Cable bundles cross a cabinet from front to rear below its vacuum chamber, and need something to be tied to between two 40 mm square steel uprights whose centres are 360 mm apart. One support joins the uprights' inner faces on each side of the cabinet: one carries a mains bundle 18 mm thick, the other a 10 mm control bundle, with up to four cable ties each, and either should stand a 100 N pull by hand. On the control side, flow controllers come within 27 mm of the uprights' faces. Eighty are needed a year.

Cable ties need a bar that they can go right round, and the flow controllers leave little depth for it. A flat bar, 25 x 6 mm and set on edge, takes only 6 mm; with the 10 mm bundle on it, 11 mm of the 27 remain free. Its 25 mm face is also taller than the 18 mm mains bundle, which therefore lies against it without hanging over.

The bar is sawn to 380 mm. It overlaps each upright by 30 mm for welding, and leaves 320 mm free between them for the ties. S235 suits the weld to steel tube.

A 100 N pull at mid-span bends it by 0.2 mm and stresses it to 27 MPa (100 x 320 / 8 over 150 mm³), with the ends held by their welds. It needs no holes or notches: ties can go anywhere along it, and the same piece fits both sides.

The model, in CadQuery:

```python
"""Feeder bar. Carries the mains bundle on one side of the cabinet; a second one carries the control bundle on the other."""

import cadquery as cq

STRIP_W = 25
STRIP_T = 6
UPRIGHT_Y = (180, 540)
FEEDER_L = UPRIGHT_Y[1] - UPRIGHT_Y[0] + 20

result = cq.Workplane("XY").box(STRIP_T, FEEDER_L, STRIP_W).translate((-STRIP_T / 2, 0, 0))
```
